Needed: the middle housing of an underwater thruster, 222 mm long between a nose and a tail cone. Zero is its front end.

- Both neighbours are 150 outside. Their spigots enter about 30 mm: 131.9 across for the first 15 mm, then 129.9 with a 3 mm O-ring centred 23 mm in. Each has four M6 threads, evenly spaced at 45° to the steering axis, 10 mm in from the joint.
- Motor stator: stack 128 across, 109 to 181; windings 121 across, 100 to 190. It comes in from the rear.
- Bearing bulkhead: 129.08 across, 76 to 94, pressed in from the front and kept by a spiral ring for a 130 bore.

Loads: thrust up to 1.5 kN, motor torque 45 Nm, and 215 Nm of bending when steered hard. The motor is rated 3 kW and sheds its heat through this part. Oil inside is 0.3 bar above the sea. We build 4 a year.

Heat and concentric bores settle the material and process: 6061 tube, turned in two set-ups and hard anodised. The wall is 9 to 13 mm, and 8 at the retaining ring's groove. Bending of 215 Nm gives under 2 MPa at the thinnest ring, so strength isn't the limit.

The stator's stack stops on a step from 124 to 128.06 and is bonded. Peak torque loads that bond with 45 Nm / 64 mm / (π x 128 x 72 mm²) = 0.02 MPa. The bulkhead presses into a 129 bore ahead of it, with a ring groove in front.

The O-rings must pass the screw holes without being cut. Each end is therefore opened to 132 for 16 mm, where the holes are, and a 20° cone then squeezes the ring into the smooth 130 bore.

Eight countersunk M6 holes, four at each end, keep the outside flush. The screws are sheared where the spigot meets the 132 bore, 66 x sin 45° = 47 mm from the bending axis. Thrust and bending together load a screw with 1.5 / 4 + 215 / (4 x 47) = 1.5 kN.

The part in FreeCAD (millimetres):

```python
"""Thruster barrel; z points aft, and the brief's zero, its front end, lies at z = 40."""

import math
import FreeCAD as App
import Part
from FreeCAD import Vector

GLUE = 0.06
POD_D = 150
POD_BORE = 130
BARREL_Z = 40
BARREL_END = 262
POD_SCREW_IN = 10
BULKHEAD_Z = 116
DRIVE_STATOR_Z = 140
DRIVE_STATOR_D = 128
DRIVE_STATOR_L = 90
DRIVE_END_TURNS = 9
POD_RELIEF = 132
LEAD_IN = 20
RELIEF_L = 16
CLEARANCE = {3: 3.4, 4: 4.5, 5: 5.5, 6: 6.6, 8: 9, 10: 11, 12: 13.5, 16: 17.5, 30: 33}
SUNK = 0.3  # a countersunk head lies this far under the surface
UP = Vector(0, 0, 1)


def radial(d, count, z, start=0):
    """Places that look outward from a cylinder about z, each a point and a direction."""
    places = []
    for k in range(count):
        angle = math.radians(start + 360 * k / count)
        out = Vector(math.cos(angle), math.sin(angle), 0)
        places.append((out * (d / 2) + UP * z, out))
    return places


def drilled(body, places, d, depth, above=0):
    """A hole from each place down its z."""
    for point, out in places:
        body = body.cut(Part.makeCylinder(d / 2, depth + above, point - out * depth, out))
    return body


def countersunk(body, places, m, depth):
    """Holes for ISO 10642 screws; the places lie on the surface."""
    body = drilled(body, places, CLEARANCE[m], depth, 2)
    head = 0.62 * m + SUNK
    for point, out in places:
        body = body.cut(Part.makeCone(m / 2, 1.12 * m + SUNK + 2, head + 2, point - out * head, out))
    return body


def steps(start, *diameters):
    """The corners (diameter, z) of a stepped round, from its diameters and where each ends."""
    corners = []
    for d, end in diameters:
        corners += [(d, start), (d, end)]
        start = end
    return corners


def turned(outside, inside, edge=0.5):
    """A body of revolution about z; its square outer edges and bore mouths get a lead-in chamfer."""
    corners = [Vector(d / 2, 0, z) for d, z in (*outside, *reversed(inside))]
    outline = []
    for before, corner, after in zip([corners[-1], *corners], corners, [*corners[1:], corners[0]]):
        a, b = before - corner, after - corner
        square = a.cross(b).y > 0.99 * a.Length * b.Length
        if square and min(a.Length, b.Length) > 2.2 * edge:
            outline += [corner + a * (edge / a.Length), corner + b * (edge / b.Length)]
        else:
            outline.append(corner)
    section = Part.Face(Part.makePolygon([*outline, outline[0]]))
    return section.revolve(Vector(0, 0, 0), UP, 360)


def lead_in(mouth_d, seat_d):
    """The length of the cone that leads an O-ring from one bore into the other."""
    return round((mouth_d - seat_d) / 2 / math.tan(math.radians(LEAD_IN)), 1)


POD_SCREWS = [at for z in (BARREL_Z + POD_SCREW_IN, BARREL_END - POD_SCREW_IN) for at in radial(POD_D, 4, z, 45)]
POD_WALL, POD_CONE = (POD_D - POD_RELIEF) / 2, lead_in(POD_RELIEF, POD_BORE)

part = turned(steps(BARREL_Z, (POD_D, BARREL_END)),
              [*steps(BARREL_Z, (POD_RELIEF, BARREL_Z + RELIEF_L)),
               *steps(BARREL_Z + RELIEF_L + POD_CONE,
                      (POD_BORE, BULKHEAD_Z - 1),
                      (POD_BORE - 1, DRIVE_STATOR_Z - 6),
                      (DRIVE_STATOR_D - 4, DRIVE_STATOR_Z + DRIVE_END_TURNS),
                      (DRIVE_STATOR_D + GLUE, DRIVE_STATOR_Z + DRIVE_STATOR_L),
                      (POD_BORE, BARREL_END - RELIEF_L - POD_CONE)),
               *steps(BARREL_END - RELIEF_L, (POD_RELIEF, BARREL_END))])
part = part.cut(Part.makeCylinder(134 / 2, 2.65, Vector(0, 0, BULKHEAD_Z - 2.65)))  # for a spiral retaining ring
part = countersunk(part, POD_SCREWS, 6, POD_WALL + 1)

result = part
Part.show(result)
```
